An operator's tray with monitor and keyboard swivels on a pin at the end of an arm. Please design that pin, for 60 machines a year.

At the top it is welded into a steel plate 8 thick with a 32 hole. The plate's underside must come flush with the pin's shoulder, which rides on a bush flange. The tray lies directly on the plate; it has a pocket only 4 deep over the hole.

Downward from that shoulder, the pin runs in two bushes of 20 bore; the lower one's flange face is 103.5 below. Then come a washer of 1, a disc spring that must be held at 1.5, and a stop disc of 5 with a 14.25 square hole, all secured by an M6 screw with a washer. The disc's angle to the tray is set when the pin is welded.

The tray tilts the pin with 45 N m at most, and can be pushed against its stop with 32 N m.

The head is a disc 31.6 mm in diameter, which leaves 0.2 mm all round in the plate's hole. It is 5 mm high in an 8 mm plate. The weld fills the 3 mm above it and stays clear of the tray. As the head is round, the pin can be turned to the stop's angle before welding.

The running part is 19.95 mm in diameter and 106 mm long: 103.5 for the bushes, 1 for the washer and 1.5 for the spring. The screw then pulls the stop disc hard against the end, and the spring's force comes out right without adjustment.

Below that is a 14 mm square, 4.6 mm long, with an M6 thread 12 mm deep in its end. The stop's 32 N m presses its flats with over 100 MPa, and every knock adds to that, so I choose 42CrMo4. This steel hardens and can crack beside a cold weld, and the weld carries the tray: preheat pin and plate to 250 °C, weld with low-hydrogen filler and let them cool slowly under a cover. Bending is mild: 45 N m gives 58 MPa. The pin is turned from 34 mm bar with the tailstock, since it is long for its diameter.

The part in CadQuery (millimetres):

```python
"""Tray pin."""

import cadquery as cq

PITCH = {6: 1}
TAP_DRILL = {6: 5}
WELD_PLAY = 0.2
SLEEVE_Z = (636, 745.5)
BUSH_T = 1.5
PIN_D = 19.95
STOP_T, STOP_SQUARE, STOP_SEAT = 5, 14, 4.6
CARRIER_T, CARRIER_HOLE = 8, 32


def tapped(body, m, depth):
    """Blind threads, drilled two pitches deeper."""
    return body.faces("<Z").workplane().cboreHole(TAP_DRILL[m], m, depth, depth + 2 * PITCH[m])


def pivot_pin(housing):
    """The pin under z = 0 that runs in two bushes, with the stop disc's square and thread at its end."""
    shoulder = housing[0] + STOP_T - housing[1] - BUSH_T
    square = (
        cq.Workplane("XY", origin=(0, 0, shoulder - STOP_SEAT))
        .rect(STOP_SQUARE, STOP_SQUARE)
        .extrude(STOP_SEAT)
        .edges("|Z")
        .fillet(1.5)
    )
    body = (
        cq.Workplane("XY", origin=(0, 0, shoulder))
        .circle(PIN_D / 2)
        .extrude(-shoulder)
        .faces("<Z")
        .chamfer(0.5)
        .union(square)
    )
    return tapped(body, 6, 12)


r, head = (CARRIER_HOLE - 2 * WELD_PLAY) / 2, CARRIER_T - 3
pin = pivot_pin(SLEEVE_Z).union(
    cq.Workplane("XY").circle(r).extrude(head).faces(">Z").chamfer(1)
)

result = pin
```
